Small pinion, servo gearbox. It is driven through a steel wheel, 0.8 thick with a 3.0 reamed hole, which has to be fixed on it, and drives a 50-tooth brass wheel: module 0.3, 20 degrees, shift −0.4, at 9.0 centres.

Set z 0 at the top of the brass bush it stands on. The driving wheel lies at z 0.25 to 1.05 and the driven one at z 1.5 to 2.6. Another gear, 5.95 long, rests on top of the pinion and shares the same pin under a thrust face at z 9.15. The two together need 0.25 of end play.

The pin is hardened, fixed and 1.5 across. Stall torque is 0.029 N m; speed reaches 2,860 rpm, in grease. Our limits: no ground holes below 3 mm. Yearly quantity 200,000.

With 9.0 centres and a 50-tooth mate, ten teeth remain. A shift of +0.4 limits the undercut and leaves a root circle of 2.49, so 0.48 of metal stands round the 1.53 bore.

So little metal, running fast on a hard pin, calls for case-hardened 16MnCr5. The bore cannot be ground, so it is sized before hardening.

The length follows from the stack: 9.15 − 5.95 − 0.25 = 2.95. Of this, 1.95 is full teeth, which cover the driven wheel. The other 1.0 is a stub, the same teeth turned down to 3.06. Pressed into the softer wheel's 3.0 hole, the tooth crests bite like a straight knurl, so no key or separate knurling is needed. The stub stands 0.2 past the wheel, and its end runs on the bush. A chamfer starts it in the hole.

The model, in build123d:

```python
"""First pinion, drawn upside down: z 0 is the free end of its full teeth, and the stub on top is the end that stands on the bush."""

import math
from build123d import *

MESH_2 = (0.3, 10, 50, 0.4)  # module, this pinion's teeth, the driven wheel's teeth, this pinion's shift
PRESSURE_ANGLE, BACKLASH = 20, 0.02  # backlash: taken off each tooth


def pinion_of(mesh):
    return mesh[0], mesh[1], mesh[3]


def tip_d(module, teeth, shift):
    return module * (teeth + 2 + 2 * shift)


def root_d(module, teeth, shift):
    return module * (teeth - 2.5 + 2 * shift)


THRUST_GAP = 0.05
PIN_MOUTH_D = 1.85
PIN_BORE = 1.53
BUSH_PROUD = 0.1
SPIGOT_BITE = 0.06
WHEEL_1_Z, WHEEL_1_T, PINION_1_L = 0.35, 0.8, 1.95
SPIGOT_1_D = 3
SPIGOT_CHAMFER = 0.16
PINION_1_Z = BUSH_PROUD + THRUST_GAP
SPIGOT_1_L = WHEEL_1_Z + WHEEL_1_T - PINION_1_Z
UP = (Align.CENTER, Align.CENTER, Align.MIN)


def level(z):
    return Plane.XY.offset(z)


def turned(*points):
    """A solid of revolution about z from its half section, given as (diameter, z)."""
    with BuildPart() as body:
        with BuildSketch(Plane.XZ):
            Polygon(*[(d / 2, z) for d, z in points], align=None)
        revolve(axis=Axis.Z)
    return body.part


def teeth_outline(module, teeth, shift, tip=None, angle=PRESSURE_ANGLE, thinner=BACKLASH):
    """Involute spur teeth, one of them centred on +x; tip: the diameter of a blank that is turned smaller."""
    pressure = math.radians(angle)
    pitch_r, root_r = module * teeth / 2, root_d(module, teeth, shift) / 2
    base_r, tip_r = pitch_r * math.cos(pressure), (tip or tip_d(module, teeth, shift)) / 2
    thickness = module * (math.pi / 2 + 2 * shift * math.tan(pressure)) - thinner

    def half_angle(r):
        roll = math.acos(min(base_r / r, 1))
        return thickness / (2 * pitch_r) + math.tan(pressure) - pressure - math.tan(roll) + roll

    def point(r, turn):
        return r * math.cos(turn), r * math.sin(turn)

    foot_r, step = max(base_r, root_r), 2 * math.pi / teeth
    flank = (foot_r, (foot_r + tip_r) / 2, tip_r)
    with BuildSketch() as outline:
        with BuildLine():
            for k in range(teeth):
                turn = k * step
                for side in (-1, 1):
                    ThreePointArc(*[point(r, turn + side * half_angle(r)) for r in flank])
                    if foot_r > root_r:
                        Line(*[point(r, turn + side * half_angle(foot_r)) for r in (root_r, foot_r)])
                ThreePointArc(*[point(tip_r, turn + side * half_angle(tip_r)) for side in (-1, 0, 1)])
                gap = (half_angle(foot_r), step / 2, step - half_angle(foot_r))
                ThreePointArc(*[point(root_r, turn + part) for part in gap])
        make_face()
    return outline.sketch


def edge_break(d, z, size, way=1):
    """What a chamfer takes off the rim of diameter d at the upper (way 1) or lower (-1) end z."""
    return turned((d - 2 * size, z), (d + 2 * size, z - 2 * way * size), (d + 2 * size, z))


def countersink(mouth_d, z, way=1):
    """A cone of 90 degrees sunk into the upper (way 1) or lower (-1) end z."""
    return turned((0, z), (mouth_d, z), (0, z - way * mouth_d / 2))


pinion = pinion_of(MESH_2)
length = PINION_1_L
spigot_d = SPIGOT_1_D + SPIGOT_BITE
spigot_l = SPIGOT_1_L

with BuildPart() as part:
    with BuildSketch():
        add(teeth_outline(*pinion))
    extrude(amount=length)
    with BuildSketch(level(length)):
        add(teeth_outline(*pinion, tip=spigot_d))
    extrude(amount=spigot_l)
    top = length + spigot_l
    add(edge_break(spigot_d, top, SPIGOT_CHAMFER), mode=Mode.SUBTRACT)
    Cylinder(PIN_BORE / 2, top, align=UP, mode=Mode.SUBTRACT)
    add([countersink(PIN_MOUTH_D, top), countersink(PIN_MOUTH_D, 0, -1)], mode=Mode.SUBTRACT)

result = part.part
```
